This is the middle link of a robot finger, and it houses the drive for the fingertip. Datum: lower pivot, x across, y to the back, z along the finger.

- Lower joint: lugs 13.1 mm over their thrust faces, on a 2 mm pin that your part holds. It bends 102°, and 2° past straight your part's heel must land on the lip behind those lugs, which is cut for a heel that runs from a 4.5 mm arc about the pivot towards y = 10, z = -2. A link 1.5 thick, with an eye of 1.8 mm radius, pulls a 2 mm pin at y = -2.24, z = 3.32 with up to 430 N.
- Upper joint at z = 29.5: the fingertip's cheeks are 13.2 apart inside, with a 4.5 mm radius, from which its heel runs towards y = 10, z = 28.5 when the finger is straight. It turns on a 2 mm pin in flanged bushes of 3 mm, bends 79° and must stop just past straight.
- Gearmotor: 9.7 wide, 13.2 deep, 21 long, its rod on the line y = -3. Its floor is 23.4 below the upper pivot. It is pushed off that floor with up to 210 N, and its lead leaves downwards at x = -2.9, y = 3.1. Its gear case, the lowest 3 mm, reaches from y = -5.35 to 7.85 and has a conical seat in each side, at y = 0.6 and 2.7 above the floor; the motor above it starts at y = -0.2. A guide for the rod, 9.7 wide, stands in front of the motor from y = -6.45, up to 14.2 above the floor, and also needs holding.

Neighbouring fingers are 16.5 mm or more apart. Indoors; 600 a year.

The motor decides this shape: 9.7 mm of drive in a finger that can be 16 wide. I mill the segment from 7075-T6 and anodise it, with one deep pocket open at the upper end, so that motor and guide drop in along the finger. The side walls are 3.1 mm. They hold two M3 cone-point screws, which wedge the gear case onto the floor against the drive's thrust. An M1.6 screw from the side keeps the guide in.

At the lower end two 1.4 mm cheeks embrace the lugs. Between them a clevis takes the link pin: 430 / (2 × 1.15 × 2.01) = 93 MPa. It flares into a 1.6 mm floor under the motor. A hole in one cheek lets the link pin in, and a 3.8 mm hole in the floor passes the lead.

At the upper end two bushed lugs, 1.6 thick, stand inside the fingertip's cheeks. A lip behind them meets the fingertip's heel 2° past straight, so the metal takes the stop and not the motor.

The part in CadQuery (millimetres):

```python
"""Middle segment."""

import math
import cadquery as cq

SIDES = (-1, 1)
PIN = 2
BUSH_D = 3
BUSH_RECESS = (3.8, 0.25)
M16, M3 = 1.6, 3
SUNK_HEAD = 3  # ISO 7046
PLAY = 0.05
FINGER_W, FINGER_FRONT, FRONT_R, BACK_R = 16, -8, 5, 3.5
FINGER_BACK = (7.2, 9.1, 8)  # the back's arc at its foot, crown and head
MIDDLE_L = 29.5
CHEEK_R, CHEEK_X, HOOD_Y, HOOD_R = 4.5, 6.6, 5.2, 2
LUG_R, LUG_X, ROOT_R = 2.5, 6.5, 1.6
CLEVIS_X, CLEVIS_R, CLEVIS_FLARE, LINK_SLOT, FLOOR_Z = 2, 1.9, 2.4, 1.7, 4.5
ACCESS_D = 2.2  # way in for the link pin
SIGHT_SLOT, SIGHT_AT = (2.4, 1.1), (1.3, 2.5)
OIL_HOLE, OIL_HOLE_AT = 1, (0.4, 1.1)  # beside a tip drive's gear case
MIDDLE_HEAD = [(10, -4.2), (0, -4.8), (-5.3, -4.8), (-8.5, -8.6)]
MIDDLE_FOOT = [(-8.5, 13), (-6, 6), (-CHEEK_R, FLOOR_Z + 0.1), (0, 0, CHEEK_R), (10, -2)]
HEEL_STOP, HEEL_LAND = 2, (7.5, 5.8)  # a finger joint's stop: degrees past straight, and y of its back and front
MIDDLE_DROP = 23.4
POCKET_X, POCKET_FRONT, POCKET_BACK, POCKET_R, CASE_FRONT = 4.9, -3.1, 10.9, 3.1, -2.4
CASE_H = 3
CASE_SCREW = (3.6, 2.6)
GUIDE_SCREW_Y = -0.1
GUIDE_SCREW_SUNK = 0.25
GUIDE_STEP = 3.8
GUIDE_TOP = 14.2
GUIDE_FRONT = -3.5
LINK_R = 1.8
LEAD_AT = (-2.9, 6.1)
LEAD_HOLE = 3.8
FINGER_ROD_Y, FINGER_LEVER = -3, (4, 56)  # lever: radius, and degrees above the front
FINGERTIP_HEEL = (10, -1)


def lever(radius, angle):
    """(y, z) of a link pin."""
    return -radius * math.cos(math.radians(angle)), radius * math.sin(math.radians(angle))


def across(x):
    """A (y, z) workplane at x."""
    return cq.Workplane("YZ", origin=(x, 0, 0))


def belt(plane, circles):
    """Tangents and arcs, anticlockwise round points (u, v) and circles (u, v, r); a negative r is hollow."""
    circles = [(cq.Vector(c[0], c[1]), c[2] if len(c) == 3 else 0) for c in circles]
    runs = []
    for (a, ra), (b, rb) in zip(circles, circles[1:] + circles[:1]):
        heading = math.atan2((b - a).y, (b - a).x) - math.asin((rb - ra) / (b - a).Length)
        out = cq.Vector(math.sin(heading), -math.cos(heading))
        runs.append((a + out * ra, b + out * rb))
    path = plane.moveTo(runs[0][0].x, runs[0][0].y)
    for (_, end), (onward, _) in zip(runs, runs[1:] + runs[:1]):
        path = path.lineTo(end.x, end.y)
        if (onward - end).Length > 1e-6:
            path = path.tangentArcPoint((onward.x, onward.y), relative=False)
    return path.close()


def finger_skin(length):
    """Flat sides, a straight front and an arched back, with all four long edges rounded."""
    low, high = -5, length + 3
    foot, crown, head = FINGER_BACK
    return (
        cq.Workplane("YZ")
        .moveTo(foot, low)
        .lineTo(FINGER_FRONT, low)
        .lineTo(FINGER_FRONT, high)
        .lineTo(head, high)
        .threePointArc((crown, 0.55 * length), (foot, low))
        .close()
        .extrude(FINGER_W / 2, both=True)
        .edges("%CIRCLE")
        .fillet(BACK_R)
        .edges("|Z and <Y")
        .fillet(FRONT_R)
    )


def segment_ends(body, length, foot, head, lip):
    """Trims both ends, and stands the two bushed lugs of the upper pivot on the head."""
    rim = [(y, length + z, *r) for y, z, *r in lip + head[2:]]
    body = body.intersect(belt(cq.Workplane("YZ"), foot + rim).extrude(FINGER_W, both=True))

    back, middle, front = [(y, length + z) for y, z in head[:3]]
    rise = (back[1] - middle[1]) / back[0]
    lug = [
        (front[0], front[1] - 1),
        (4.4, front[1] - 1),
        (4.4, middle[1] + rise * 4.4),
        (LUG_R, middle[1] + rise * LUG_R),
        (LUG_R, length),
        (-LUG_R, length),
        (-LUG_R, front[1]),
        front,
    ]
    roots = cq.selectors.BoxSelector(
        (-FINGER_W, -LUG_R - 0.1, length - 6), (FINGER_W, LUG_R + 0.1, length - 1)
    )
    for side in SIDES:
        thick = side * (LUG_X - POCKET_X)
        body = body.union(
            across(side * POCKET_X).polyline(lug).close().extrude(thick)
            .edges("|X").edges(roots).fillet(ROOT_R)
        )
        body = body.union(across(side * POCKET_X).center(0, length).circle(LUG_R).extrude(thick))

    # Two seats in line, each with a recess for its bush's flange
    body = body.cut(across(0).center(0, length).circle(BUSH_D / 2).extrude(LUG_X, both=True))
    flange_d, flange_h = BUSH_RECESS
    for side in SIDES:
        body = body.cut(
            across(side * LUG_X).center(0, length).circle(flange_d / 2).extrude(-side * flange_h)
        )
    return body


def stop_lip(head, heel):
    """The rim behind a finger joint's lugs. The next segment's heel lands flat on it, and so keeps off the motor's cap."""
    back, middle = head[:2]
    rise = (back[1] - middle[1]) / back[0]
    root = (LUG_R + ROOT_R, middle[1] + rise * (LUG_R + ROOT_R) + ROOT_R * math.hypot(1, rise), -ROOT_R)
    slope = math.asin(CHEEK_R / math.hypot(*heel)) + math.atan2(heel[1], heel[0]) - math.radians(HEEL_STOP)
    return [back, *[(y, y * math.tan(slope) - CHEEK_R / math.cos(slope)) for y in HEEL_LAND], root, middle]


def drive_pocket(body, rod_y, seat):
    """Pocket for a gearmotor, which two cone-point screws wedge onto its floor, and for its rod guide, which a screw keeps in.
    Tightened to 0.35 N m the two screws press down with 900 N, where the peak thrust of 210, prying about the case's back edge, asks 210 x 10.85 / 7.25 = 314; the guide takes no thrust."""
    for front, floor in ((CASE_FRONT, 0), (POCKET_FRONT, CASE_H), (GUIDE_FRONT, GUIDE_STEP)):
        body = body.cut(
            cq.Workplane("XY", origin=(0, rod_y + front, seat + floor))
            .box(2 * POCKET_X, POCKET_BACK - front, 40 - floor, centered=(True, False, False))
            .edges("|Z")
            .fillet(POCKET_R)
        )
    wall = FINGER_W / 2 - POCKET_X
    for side in SIDES:
        body = body.cut(
            across(side * FINGER_W / 2)
            .center(rod_y + CASE_SCREW[0], seat + CASE_SCREW[1])
            .circle(M3 / 2)
            .extrude(-side * wall)
        )

    # Head of the screw whose tip lies over a rod guide, from the gear case
    at = (FINGER_W / 2 - GUIDE_SCREW_SUNK, rod_y + GUIDE_SCREW_Y, seat + GUIDE_TOP + M16 / 2 + PLAY)
    head, shank = SUNK_HEAD / 2, M16 / 2
    return body.cut(
        cq.Workplane("XY", origin=at)
        .polyline([(0.5, 0), (0.5, head + 0.5), (shank - head, shank), (-wall, shank), (-wall, 0)])
        .close()
        .revolve(360, (0, 0, 0), (1, 0, 0))
    )


def cheeks_and_clevis(body, pin_lever):
    """The lower end of a middle segment or tip: two cheeks, the hood between them, and the link's clevis."""
    y, z = lever(*pin_lever)
    body = body.cut(
        cq.Workplane("XY", origin=(0, -20, -6))
        .box(2 * CHEEK_X, HOOD_Y + 20, FLOOR_Z + 6, centered=(True, False, False))
        .edges("|Z and >Y")
        .fillet(HOOD_R)
    )
    clevis = [(y, z, CLEVIS_R), (y + CLEVIS_R + CLEVIS_FLARE, FLOOR_Z + 1), (y - CLEVIS_R, FLOOR_Z + 1.5)]
    for side in SIDES:
        body = body.union(
            belt(across(side * LINK_SLOT / 2), clevis).extrude(side * (CLEVIS_X - LINK_SLOT / 2))
        )
    body = body.cut(
        cq.Workplane("XY", origin=(0, y + (CLEVIS_R - 4) / 2, -6))
        .slot2D(CLEVIS_R + 4 + LINK_SLOT, LINK_SLOT, 90)
        .extrude(z + LINK_R + 0.15 + 6)
    )
    body = body.cut(across(0).center(y, z).circle(PIN / 2).extrude(CLEVIS_X, both=True))
    body = body.cut(across(CHEEK_X).center(y, z).circle(ACCESS_D / 2).extrude(FINGER_W / 2 - CHEEK_X))
    body = body.cut(across(0).circle(PIN / 2).extrude(FINGER_W / 2, both=True))
    for side in SIDES:
        body = body.cut(
            across(side * (CHEEK_X - 0.5))
            .center(*SIGHT_AT)
            .slot2D(*SIGHT_SLOT)
            .extrude(side * (FINGER_W / 2 - CHEEK_X + 0.5))
        )
    return body


length = MIDDLE_L

seat = length - MIDDLE_DROP
segment = finger_skin(length)
segment = segment_ends(segment, length, MIDDLE_FOOT, MIDDLE_HEAD, stop_lip(MIDDLE_HEAD, FINGERTIP_HEEL))
segment = cheeks_and_clevis(segment, FINGER_LEVER)
segment = drive_pocket(segment, FINGER_ROD_Y, seat)

lead_hole = (
    cq.Workplane("XY", origin=(LEAD_AT[0], FINGER_ROD_Y + LEAD_AT[1], FLOOR_Z))
    .circle(LEAD_HOLE / 2)
    .extrude(seat - FLOOR_Z)
)
oil_hole = (
    across(-FINGER_W / 2)
    .center(FINGER_ROD_Y + OIL_HOLE_AT[0], seat + OIL_HOLE_AT[1])
    .circle(OIL_HOLE / 2)
    .extrude(FINGER_W / 2)
)

result = segment.cut(lead_hole).cut(oil_hole)
```
